Two battery packs ride in a drone on this tray. Datum: craft's centre, x sideways, y lengthways; z 0 is the tray's underside.
- Packs: side by side, each 64 mm in x, 206 in y and 91 high, 2.6 kg. A 2 mm foam pad lies under them, and a 3 mm foam pad at each end of the pair.
- The packs must not slide lengthways in any attitude: 51 N.
- Two straps, 20 × 1.5 mm, go round both packs at y ±58.
- Posts below, with M3 threads: (±71,−88), (±71,−34), (±71,88). Landing puts 120 N on them.
- Free room: x ±90, y −112 to 115; leads run down just beyond both ends.
- Keep it light. 150 a year.

The packs need a floor and two end stops, which one bent sheet gives without joints. It is cut by laser from 2 mm aluminium and folded up at both ends. The alloy is 5052-H32, because it takes an inside radius of 2 mm without cracking.

The tray measures 156 × 216 mm. Between its upright ends lie 212 mm: the 206 mm packs and two 3 mm pads. The ends are 30 mm high. With 51 N acting 18 mm above the floor, a bend 156 mm wide sees about 9 MPa.

Straps pass through four slots of 3.5 × 22 mm, close beside the packs, so they pull nearly straight down.

Eighteen slots of 50 × 14 mm lighten the floor by about 60 g. The 6 mm ribs between them and the solid edges, where the six post screws sit, carry the packs through the foam. The tray is anodised.

CAD program (CadQuery, mm):

```python
"""Battery tray."""

import cadquery as cq

CLEAR = {2: 2.4, 3: 3.4, 4: 4.5, 5: 5.5}
PACK = (64, 206, 91)
TRAY = (156, 216)
TRAY_T = 2
TRAY_LIP = 30
TRAY_BEND = 2
SPACER_SPOTS, TRAY_SLOT, TRAY_GRID = [(71, -88), (71, -34), (71, 88)], (50, 14), (58, 20, 2, 9)
STRAP_Y = 58
STRAP_T = 1.5
STRAP_SLOT = (3.5, 22)
SMALL_CORNER = 6


def both_sides(spots):
    return [(side * x, *rest) for x, *rest in spots for side in (1, -1)]


def corners(width, length):
    return both_sides([(width / 2, -length / 2), (width / 2, length / 2)])


slots = cq.Workplane("XY").rarray(*TRAY_GRID).slot2D(*TRAY_SLOT).extrude(TRAY_T)
strap_slots = (
    cq.Workplane("XY")
    .pushPoints(corners(2 * PACK[0] + STRAP_T, 2 * STRAP_Y))
    .rect(*STRAP_SLOT)
    .extrude(TRAY_T)
    .edges("|Z")
    .fillet(1)
)
spacer_holes = (
    cq.Workplane("XY")
    .pushPoints(both_sides(SPACER_SPOTS))
    .circle(CLEAR[3] / 2)
    .extrude(TRAY_T)
)

inside = (
    cq.Workplane("XY", origin=(0, 0, TRAY_T))
    .box(TRAY[0], TRAY[1] - 2 * TRAY_T, TRAY_LIP - TRAY_T, centered=(True, True, False))
    .edges("|X and <Z")
    .fillet(TRAY_BEND)
)
tray = (
    cq.Workplane("XY")
    .box(*TRAY, TRAY_LIP, centered=(True, True, False))
    .edges("|X and <Z")
    .fillet(TRAY_BEND + TRAY_T)
    .cut(inside)
    .edges("|Y and >Z")
    .fillet(SMALL_CORNER)
    .cut(slots)
    .cut(strap_slots)
    .cut(spacer_holes)
)

result = tray
```
